In a servo-sized gearmotor, this is the middle of three housing parts. It holds the motor and the gear pins. z runs from the gearmotor's back face, x from the output axis toward the motor.

- The housing is 23 × 12.4 mm, from x = −6.3 to 16.7. A cap meets this part at z = 5.4. A cover with a hollow of 20.92 × 10.32 mm, its corners cut by 3.1 mm, meets it at z = 15.1.
- Motor: 10 mm across, 8 mm over flats that face along x, centred at x = 11.55. Its front is at z = 14.1, with a 3.8 mm boss 1 mm high.
- Steel pins of 1.2 mm, knurled to 1.28 mm near the foot, at x = 0 and 6; feet at z = 11.
- Gears rest at z = 16.95 on the first pin and 15.65 on the second. The latter gear has a 4.7 mm radius.
- Four 1.2 mm screws pass at x = −4.6 and 15, y = ±4.5.
- With the output held, a pin passes about 20 N of tooth load into this part.
- Users should see inside. 20,000 a year.

Everything here depends on three centres: two pins and a motor. I put all three in one deck, 1.4 mm thick, and form their seats from the same half of the mould, so closing errors can't shift them.

The material is clear ABS, injection moulded, with 1 mm walls and 0.6° of draft. The lower rim is the parting line.

Each pin is pressed into a 1.19 mm hole, and the knurl grips whatever size the mould leaves. The bosses are about 3 mm across and reach up to the gears' resting heights, which gives the pins 5.65 and 4.35 mm of hold below the lead-ins. The top of the first boss is hollowed to a 4.9 mm radius about the second pin, so the neighbouring gear clears it.

The motor's boss fits a 3.82 mm hole, and a cross wall beside one flat stops the motor turning. Below the deck the second pin's boss is 3 mm across, which puts it behind that wall's face; at the first one's 3.15 mm it would stand out past the wall and 0.02 mm into the motor's flat. The wall leaves the flat 0.02 mm of room. A raised step, 0.02 mm smaller all round than the cover's hollow, locates the cover. Funnels lead the long screws into 1.3 mm holes.

CAD program (CadQuery, mm):

```python
"""Middle case."""

import cadquery as cq

DRAFT = 0.6  # on cases, ribs and bosses
LEAD_IN = 0.3  # on bores, seats and shaft ends
CASE_L, CASE_W, CASE_R = 23, 12.4, 0.8
CASE_WALL = 1
AXIS_FROM_END = 6.3
CASE_X = CASE_L / 2 - AXIS_FROM_END
CAP_TOP = 5.4
COVER_SEAM = 15.1
DECK_Z = (14.1, 15.5)
CORNER_CUT = 3.1  # the cover's corners are filled this far for the screws, which leaves 0.2 round every gear
COVER_INSET, STEP_PLAY = 0.04, 0.02
CASE_SCREW_D = 1.2
CASE_SCREW_IN = 1.7
CASE_SCREWS = [(CASE_X + i * (CASE_L / 2 - CASE_SCREW_IN), j * (CASE_W / 2 - CASE_SCREW_IN)) for i in (-1, 1) for j in (-1, 1)]
STAGES = [(0.3, 7, 30), (0.25, 10, 38), (0.4, 7, 23), (0.4, 7, 23)]
CENTRES = [module * (pinion + wheel) / 2 for module, pinion, wheel in STAGES]
MIDDLE_X = CENTRES[3]
MOTOR_X = MIDDLE_X + CENTRES[0]
GEAR_Z = [(15.7, 16.7, 18.35), (17, 18.1, 20.85), (18.4, 20.6, 24.85)]  # underside, top of the wheel, top of the pinion
END_PLAY = 0.05
GEAR_PIN_D, GEAR_PIN_FOOT = 1.2, 11
PIN_PRESS, SEAT_PLAY = 0.01, 0.02  # the pins are pressed into the middle case; the cover slips over the middle one, and the motor into its seat
MOTOR_FLATS = 8
MOTOR_BOSS_D = 3.8


def level(z, x=0):
    return cq.Workplane("XY", origin=(x, 0, z))


def discs(diameter, z, height, places, taper=0):
    return level(z).pushPoints(places).circle(diameter / 2).extrude(height, taper=taper)


def lead_in(diameter, z, way, places):
    """Chamfers the mouths of holes that run upward from z (way 1), or downward (way -1)."""
    return discs(diameter + 2 * LEAD_IN, z, way * LEAD_IN, places, taper=45)


def case_room(inset=0, corner=0):
    """The inside of the gearmotor's case; its corners are cut off, or else rounded about the screws."""
    room = cq.Sketch().rect(CASE_L - 2 * (CASE_WALL + inset), CASE_W - 2 * (CASE_WALL + inset)).vertices()
    return room.chamfer(corner) if corner else room.fillet(0.5)


under, top = DECK_Z
pins = [(0, 0), (MIDDLE_X, 0)]
pads = [GEAR_Z[1][0] - END_PLAY, GEAR_Z[0][0] - END_PLAY]

outline = cq.Sketch().rect(CASE_L, CASE_W).vertices().fillet(CASE_R)
case = level(CAP_TOP, CASE_X).placeSketch(outline).extrude(COVER_SEAM - CAP_TOP, taper=DRAFT)

# the step that locates the cover
step = case_room(COVER_INSET + STEP_PLAY, CORNER_CUT)
case = case.union(level(COVER_SEAM, CASE_X).placeSketch(step).extrude(top - COVER_SEAM, taper=10))

# A moulded hollow with a rounded floor
hollow = (
    level(CAP_TOP, CASE_X)
    .placeSketch(case_room())
    .extrude(under - CAP_TOP, taper=DRAFT)
    .faces(">Z")
    .edges()
    .fillet(0.3)
)
case = case.cut(hollow)

# The motor's flats lie between this wall and the case's end
case = case.union(
    level(under, MOTOR_X - MOTOR_FLATS / 2 - 0.57).rect(1.1, CASE_W - CASE_WALL).extrude(-4, taper=DRAFT)
)

# Seats of the two gear pins, which reach up to the gears' thrust pads
for diameter, pin in zip((3.15, 3), pins):  # the second one stays behind the wall's face, clear of the motor's flat
    case = case.union(discs(diameter, under, GEAR_PIN_FOOT - CASE_WALL - under, [pin], taper=DRAFT))
case = case.union(discs(2.8, top, pads[1] - top, pins[1:]))
# this one leaves room for the first gear
case = case.union(
    discs(2 * 1.6, top, pads[0] - top, pins[:1]).cut(discs(2 * 4.9, top, pads[0] - top, pins[1:]))
)
for pin, pad in zip(pins, pads):
    case = case.cut(discs(GEAR_PIN_D - PIN_PRESS, GEAR_PIN_FOOT, pad - GEAR_PIN_FOOT, [pin]))
    case = case.cut(lead_in(GEAR_PIN_D - PIN_PRESS, pad, -1, [pin]))
case = case.cut(discs(MOTOR_BOSS_D + SEAT_PLAY, under, top - under, [(MOTOR_X, 0)]))
case = case.cut(lead_in(MOTOR_BOSS_D + SEAT_PLAY, under, 1, [(MOTOR_X, 0)]))

# The corners of the walls and a funnel lead each long screw into its hole
case = case.cut(discs(CASE_SCREW_D + 0.1, under, top - under, CASE_SCREWS))
funnels = discs(CASE_SCREW_D + 0.1 + 4 * LEAD_IN, under - LEAD_IN, 2 * LEAD_IN, CASE_SCREWS, taper=45)
room = level(CAP_TOP, CASE_X).placeSketch(case_room()).extrude(top - CAP_TOP, taper=DRAFT)
case = case.cut(funnels.intersect(room))

result = case
```
